People will drag our pool robot out of the water by its cable, with up to 200 N. None of that may reach the electrical plug, so the cable needs an anchor inside the body.

The cable is round, 8 mm thick, with a soft jacket, and runs level along a flat plastic side wall 2.3 mm thick. Take the cable's centre line as datum. The wall has two 4.6 mm holes, 9.5 mm above and 9.5 mm below it, for 4.2 x 13 mm screws that are driven from outside. The removable filter slides past 15 mm from the wall, and 18 mm above the centre line another part comes down.

The place is flooded with chlorinated water. The fitter has one hand free, and mustn't be able to crush the cores by overtightening. 40,000 a year.

Overtightening is ruled out by the shape. This is a saddle whose channel is 8 mm deep, just the cable's thickness, so it lands on the wall before it can crush the cable. Only three cross teeth reach further, 1.2 mm into the jacket, and that bite is the same however hard the screws are turned.

The teeth share 200 N, 67 N each, over a length of 22 mm. Whether this jacket holds that must be tested by pulling.

The channel is 8.4 mm wide at its mouth, with a roof of 2.5 mm. A boss on either side takes a screw in a 3.5 mm pilot hole. The bosses are 11.5 mm high, so the 10.7 mm of screw that comes through the wall stays inside them, and the filter still passes.

Acetal is tough enough for the teeth and the threads, and barely swells in water. Chlorine slowly attacks it, though, and the screws keep the bosses under strain. So it must be a copolymer grade, and the pulling test must include clamps that have aged in pool water. The clamp is injection moulded, parted at the face that lies on the wall.

The part in build123d (millimetres):

```python
"""Cable clamp. Saddle that two screws draw against the side wall: its teeth bite the cable's jacket, and take the pull when the robot is hauled up.
The origin lies on the wall's face, 4 mm from the cable's centre line: x runs along the cable, y across it, and the clamp stands off the wall toward -z."""

import math
from build123d import *

WALL = 2.5  # the roof over the channel
DRAFT = 0.01  # bosses and bores, as a slope
LEAN = 0.018  # outer walls and channel, as a slope
BOSS = 9
PILOT = 3.4
CABLE_D = 8
CLAMP_L = 22
CLAMP_H = 11.5
CLAMP_SCREW = 9.5
CLAMP_BITE = 1.2
ACROSS = Plane.XZ  # sketches in (x, z), heights toward -y
LEVEL = Plane.XY
CUT = Mode.SUBTRACT


def outline(points):
    """A closed outline through (u, v), or (u, v, radius) where the corner is round."""
    corners = []
    for k, point in enumerate(points):
        here = Vector(*point[:2])
        back, on = [(Vector(*p[:2]) - here).normalized() for p in (points[k - 1], points[(k + 1) % len(points)])]
        radius, half = point[2] if len(point) > 2 else 0, math.radians(back.get_angle(on)) / 2
        run = radius / math.tan(half)
        corners.append((here + back * run, here + (back + on).normalized() * (radius / math.sin(half) - radius), here + on * run) if radius else (here,))
    edges = []
    for corner, following in zip(corners, corners[1:] + corners[:1]):
        if len(corner) > 1:
            edges.append(Edge.make_three_point_arc(*corner))
        if (corner[-1] - following[0]).length > 1e-5:
            edges.append(Edge.make_line(corner[-1], following[0]))
    return Wire(edges)


def grown(points, by):
    """The same outline with every side moved outward."""
    if not by:
        return points
    way = math.copysign(1, sum(a[0] * b[1] - a[1] * b[0] for a, b in zip(points, points[1:] + points[:1])))
    moved = []
    for k, point in enumerate(points):
        here = Vector(*point[:2])
        into, out = (here - Vector(*points[k - 1][:2])).normalized(), (Vector(*points[(k + 1) % len(points)][:2]) - here).normalized()
        there = here + Vector(into.Y + out.Y, -into.X - out.X) * (way * by / (1 + into.dot(out)))
        radius = [max(point[2] + by * math.copysign(1, way * into.cross(out).Z), 0.3)] if len(point) > 2 and point[2] else []
        moved.append((there.X, there.Y, *radius))
    return moved


def oblong(u0, u1, v0, v1, radius=0):
    return [(u0, v0, radius), (u1, v0, radius), (u1, v1, radius), (u0, v1, radius)]


def centred(u, v, radius=0, at=(0, 0)):
    return oblong(at[0] - u / 2, at[0] + u / 2, at[1] - v / 2, at[1] + v / 2, radius)


def sketch(points, plane=LEVEL, height=0):
    return plane.offset(height) * Face(outline(points))


def blend(plane, first, start, last, end):
    """A solid with straight walls between two outlines."""
    return Solid.make_loft([plane.offset(start) * outline(first), plane.offset(end) * outline(last)], ruled=True)


def prism(plane, points, start, end, draft=0):
    """An outline drawn from one height to another; it narrows on the way by the slope of its draft."""
    if draft:
        return blend(plane, points, start, grown(points, -draft * abs(end - start)), end)
    return Solid.extrude(sketch(points, plane, start), plane.z_dir * (end - start))


def peg(plane, at, d, start, end, draft=DRAFT):
    """A round boss or core pin of diameter d at its start."""
    base = Plane(plane.from_local_coords((*at, start)), x_dir=plane.x_dir, z_dir=plane.z_dir * math.copysign(1, end - start))
    length = abs(end - start)
    return Solid.make_cone(d / 2, d / 2 - draft * length, length, base) if draft else Solid.make_cylinder(d / 2, length, base)


def paired(*solids):
    """The solids and their mirror images on the other side."""
    return [*solids, *(solid.mirror(Plane.XZ) for solid in solids)]


half, depth = CABLE_D / 2 + 0.2, CABLE_D + WALL
with BuildPart() as clamp:
    add(prism(LEVEL, centred(CLAMP_L, 2 * half + 4.6), 0, -depth, LEAN))
    add(paired(peg(LEVEL, (0, CLAMP_SCREW), BOSS - 0.4, 0, -CLAMP_H)))
    add(prism(LEVEL, centred(CLAMP_L + 2, 2 * half), 0, -CABLE_D, LEAN), mode=CUT)
    with GridLocations(CLAMP_L / 3, 0, 3, 1):
        add(prism(ACROSS, [(-1.2, -CABLE_D), (1.2, -CABLE_D), (0.3, CLAMP_BITE - CABLE_D), (-0.3, CLAMP_BITE - CABLE_D)], -half - 0.5, half + 0.5))
    add(paired(peg(LEVEL, (0, CLAMP_SCREW), PILOT + 0.1, 0, -CLAMP_H)), mode=CUT)

result = clamp.part
```
